The pad that feeds this outlet of a rectifier module lies well to one side of its M5 screw, and the part must bridge that offset with 126 A rms while the screw is tightened to 3 Nm or pulled up with 40 N. From the screw's axis and the pad's surface, the free pad area runs from −15.6 to −8.0 mm along and 6.5 mm to front and back, the case's end wall is at −17.2 mm, and the contact face is at 25.73 mm; the way up is a 10.3 × 1.5 mm slot in the lid, 6.6 mm behind the axis, with epoxy round it from 8.2 to 12.7 mm, and a dam 3.4 to 4.6 mm back reaches down to 6.7 mm. Each year 200,000 are soldered in upright, and the top must cover a nut that is dropped in after the lid is on.

The foot's centre is 11.9 mm from the screw. A sideways bend would need another forming step, so the offset is cut into the flat riser and the same strip is then bent front to back only. It is half-hard copper, 1.21 mm thick, made in a progressive die and nickel plated. The die leaves the top straight, so that the lid's slot can pass over it. It is folded forward only once the lid is on and the nut is in its pocket; the program draws it folded.

The foot and its loop are 7 mm wide, from −15.4 to −8.4 mm, giving 8.5 mm² and 15 A/mm². Above them a shoulder rises at 30° toward the 10 mm riser. At the foot's inner edge, where the current turns sideways, the shoulder is 7 mm tall, so the section does not shrink there.

The shoulder's lower part and a short ear on the other side sit in the epoxy. They hold the terminal against pull and against the tilt that the offset causes.

The loop passes 0.8 mm under the dam and can flex, which spares the solder.

CAD program (build123d, mm):

```python
"""Minus terminal."""

from math import radians, tan
from build123d import *

WIDTH = 20.8
HEIGHT = 30
TERMINAL_PITCH, MIDDLE_X = 20, 5
TERMINAL_X = [MIDDLE_X + i * TERMINAL_PITCH for i in (1, 0, -1)]
BASE_T = 3.04
TILE_X = 16
TILE_L = 31.2
TILE_T = 0.63
FOIL_T = 0.3
MARGIN = 1
FOIL_L = TILE_L - 2 * MARGIN
TILE_Z = BASE_T + FOIL_T
PAD_Z = TILE_Z + TILE_T
CIRCUIT_Z = PAD_Z + FOIL_T
TAB_W, TAB_T, TAB_FRONT, TAB_CORNER, RISER_Y, TAB_R = 10, 1.21, -6.2, 1.5, 6.6, 1.1
TAB_HOLE_W = 5.7
TAB_HOLE_L = 6.4
LOOP_Y, TOE_Y, LOOP_RISE = 0.3, 6.3, 4.7  # the expansion loop
EAR_Z, EAR_H, EAR_W, EAR_ANGLE, EAR_R = 7.7, 3, 13.4, 30, 0.6  # the ears that the epoxy grips
INNER_FOOT_W, OUTER_FOOT_W, FOOT_MARGIN = 6, 7, 0.2
INNER_X, OUTER_X = (TILE_X + side * (FOIL_L / 2 - FOOT_MARGIN) for side in (-1, 1))
FEET = [(OUTER_X - OUTER_FOOT_W, OUTER_X), (INNER_X, INNER_X + INNER_FOOT_W), (-OUTER_X, OUTER_FOOT_W - OUTER_X)]
AC_FOOT, PLUS_FOOT, MINUS_FOOT = ((left - x, right - x) for (left, right), x in zip(FEET, TERMINAL_X))


def strip_section(path, thickness, radius):
    """The edge of a strip that is bent along a middle line."""
    with BuildSketch() as section:
        with BuildLine():
            FilletPolyline(*path, radius=radius + thickness / 2)
        trace(line_width=thickness)
    return section.sketch


def terminal_path():
    """Foot, expansion loop, riser and tab, in y and z."""
    foot, loop, tab = TAB_T / 2, TAB_T / 2 + LOOP_RISE, HEIGHT - CIRCUIT_Z - TAB_T / 2
    return [(TOE_Y, foot), (LOOP_Y, foot), (LOOP_Y, loop), (RISER_Y, loop), (RISER_Y, tab), (TAB_FRONT, tab)]


def terminal_outline(foot):
    """Seen from the front: the foot, the ears with sloping shoulders, and the riser."""
    sides = []
    for side, foot_x in zip((-1, 1), foot):
        ear = max(EAR_W / 2, side * foot_x)
        neck_z = EAR_Z + EAR_H + (ear - TAB_W / 2) * tan(radians(EAR_ANGLE))
        sides.append([(foot_x, -HEIGHT), (foot_x, EAR_Z), (side * ear, EAR_Z), (side * ear, EAR_Z + EAR_H),
                      (side * TAB_W / 2, neck_z), (side * TAB_W / 2, 2 * HEIGHT)])
    with BuildSketch() as outline:
        Polygon(*sides[1], *sides[0][::-1], align=None)
        fillet(outline.vertices(), EAR_R)
    return outline.sketch


foot = MINUS_FOOT
path = terminal_path()

root, tip = (Vector(0, *point) for point in path[-2:])
along = (tip - root).normalized()
tab = Plane(tip, x_dir=(1, 0, 0), z_dir=Vector(1, 0, 0).cross(along))
with BuildPart() as part:
    with BuildSketch(Plane.YZ):
        add(strip_section(path, TAB_T, TAB_R))
    extrude(amount=TERMINAL_PITCH, both=True)
    with BuildSketch(Plane.XZ):
        add(terminal_outline(foot))
    extrude(amount=WIDTH, both=True, mode=Mode.INTERSECT)
    chamfer(part.edges().filter_by(Axis(tip, tab.z_dir)).group_by(Axis(tip, along))[-1], TAB_CORNER)
    with BuildSketch(tab), Locations((0, TAB_FRONT)):
        SlotOverall(TAB_HOLE_L, TAB_HOLE_W, rotation=90)
    extrude(amount=TAB_T, both=True, mode=Mode.SUBTRACT)

result = part.part
```
